Around the black temperature knob of a waffle iron goes a bright trim ring that makes the dial easy to find and leaves its pointer visible. The knob's body is 39 mm in diameter and rises from a flange 49 mm across, on which the ring sits. The pointer is a triangular nib on that flange, 4 mm high, with its tip 22.2 mm from the axis. The ring turns with the knob and carries no load beyond the fingers' touch, but it is wiped with wet cloths. 1,500 are needed each year.

Nothing loads this ring, so it can be plastic with a metal face: injection-moulded ABS, which takes chrome plating well. A turned metal ring would still need the notch cut afterwards.

The bore is 39.4 mm at the top, 0.2 mm clear of the knob all round, and opens slightly toward the flange. A triangular notch follows the nib with the same play, so the black pointer shows against the chrome and keys the ring, which is glued to the flange. The outside diameter is 47 mm, 1 mm inside the flange's edge. That leaves 0.9 mm of plastic beyond the notch's tip, and the ring stays closed at its base. Above 2 mm the outside slopes inward to the full height of 4 mm, level with the nib.

The model, in OpenSCAD:

```openscad
// Bezel.

$fn = 192;

DIAL_D = 39;
BEZEL_D = 47;
BEZEL_H = 4;
BEZEL_PLAY = 0.2;

eps = 0.01;

// A round body about z from [radius, z] corners.
module turned(outline) {
    rotate_extrude()
        polygon(outline);
}

// The dial's nib, which also keys the bezel.
// It runs past both ends by eps, along the same 1 degree taper.
module pointer(play = 0) {
    r = 3.4 + 2 * play;
    slope = 2 * tan(1); // a triangle's corners draw in twice as fast as its sides

    translate([0, DIAL_D / 2 - 0.7, -eps])
        rotate(90)
            cylinder(
                h = BEZEL_H + 2 * eps,
                r1 = r + eps * slope,
                r2 = r - (BEZEL_H + eps) * slope,
                $fn = 3
            );
}

bore = DIAL_D / 2 + BEZEL_PLAY;

module bezel() {
    difference() {
        turned([
            [bore + 0.1, 0],
            [BEZEL_D / 2, 0],
            [BEZEL_D / 2 - 0.05, 2],
            [DIAL_D / 2 + 1, BEZEL_H],
            [bore, BEZEL_H],
        ]);
        pointer(BEZEL_PLAY);
    }
}

bezel();
```
